- Grips two ribbon cables and their steel backing strip against an upright clamp on a moving carriage, so that no pull reaches the ribbons' solder joints.
- Datum: the lower corner of the clamp's face at the cable's exit; Y back along the cable, Z up from the carriage.
- Clamp face: 27 mm long, 23.5 high. M2 threads at (3, 2.6), (3, 20.3) and (23.5, 20.3); a 3.2 mm hole, 2.5 deep, at (23, 11.3).
- Strip: 13 x 0.1 mm, flat on the face at Z 11.3, with a 3.2 mm hole over the clamp's.
- Ribbons: 12.7 x 0.95 mm each. Both rise from the carriage, centred on Y 12.5, fold once to Z 11.3 and leave over the strip at Y 0.
- The moving loop pulls with an estimated 1 N or less.
- Cleanroom air, isopropanol, 15 to 35 °C.
- One per carriage, 60 a year.

Soldered ribbons need a grip that does not depend on how hard the fitter turns the screws. The jaw therefore seats solid on the clamp, and its groove sets the squeeze. Strip and ribbons are 0.1 + 2 x 0.95 = 2.0 mm thick and the groove is 1.75 mm deep, so they give by 0.25 mm.

The part is milled from nylon, 7.5 mm thick, with the clamp's outline. Nylon is soft enough not to cut the ribbons' insulation.

At the fold the ribbons lie four deep, 3.8 mm. A second groove, 13.4 mm wide and 3.65 mm deep, crosses the first there and is open below for the rising ribbons.

Behind the fold only the strip remains. A 3 mm peg passes through its hole and 2 mm into the clamp, so the strip cannot slide out. A 5 mm collar round the peg bridges the empty groove and holds the strip to the face.

The model, in CadQuery:

```python
"""Clamp jaw. Its groove squeezes ribbons and strip, their fold is shut in behind it, and a peg holds the strip. The inner face is at X 71.5, and the brief's datum at (71.5, 57, 35)."""

import cadquery as cq

PAD = 35
TOP = 50
CLAMP_Y = (57, 84)
RIBBON_T = 0.95
RIBBON_Z = 46.3
RIBBON_DOWN = 69.5
STRIP_X = 71.4
STRIP_W = 13
STRIP_T = 0.1
STRIP_PEG = 3
PEG_END = 4
CLAMP_TOP = 58.5
JAW_X = 64
JAW_SCREWS = [(60, 37.6), (60, 55.3), (80.5, 55.3)]
SQUEEZE, JAW_PEG, JAW_PEG_L = 0.25, (CLAMP_Y[1] - PEG_END, RIBBON_Z), 2  # the jaw squeezes the ribbons by so much when it seats
JAW_COLLAR = 5  # round the peg; it holds the strip down behind the ribbons
CLAMP_FACE, JAW_FLOOR = STRIP_X + STRIP_T, STRIP_X - 2 * RIBBON_T + SQUEEZE
HEAD = {2: 3.8, 3: 5.6, 4: 7.5}  # DIN 963 countersunk heads
CLEAR = {2: 2.4, 2.5: 2.9, 3: 3.4, 4: 4.5, 6: 6.6}

width = CLAMP_Y[1] - CLAMP_Y[0]
half = STRIP_W / 2 + 0.2

jaw = (
    cq.Workplane("XY", origin=(JAW_X, CLAMP_Y[0], PAD))
    .box(CLAMP_FACE - JAW_X, width, CLAMP_TOP - PAD, centered=False)
    .edges("|X and >Z")
    .fillet(3)
)

groove = cq.Workplane("XY", origin=(JAW_FLOOR, CLAMP_Y[0], RIBBON_Z)).box(
    CLAMP_FACE - JAW_FLOOR, width, 2 * half, centered=(False, False, True)
)
# room for the fold
fold = cq.Workplane("XY", origin=(JAW_FLOOR - 2 * RIBBON_T, RIBBON_DOWN, 0)).box(
    CLAMP_FACE - JAW_FLOOR + 2 * RIBBON_T, 2 * half, 2 * TOP, centered=(False, True, False)
)
jaw = jaw.cut(groove).cut(fold)

peg_plane = cq.Workplane("YZ", origin=(JAW_FLOOR, *JAW_PEG))
collar = peg_plane.circle(JAW_COLLAR / 2).extrude(STRIP_X - JAW_FLOOR)
peg = peg_plane.circle(STRIP_PEG / 2).extrude(CLAMP_FACE + JAW_PEG_L - JAW_FLOOR)
jaw = jaw.union(collar).union(peg)

jaw = (
    jaw.copyWorkplane(cq.Workplane("ZY", origin=(JAW_X, 0, 0)))
    .pushPoints([(z, y) for y, z in JAW_SCREWS])
    .cskHole(CLEAR[2], HEAD[2], 90)
)

result = jaw
```
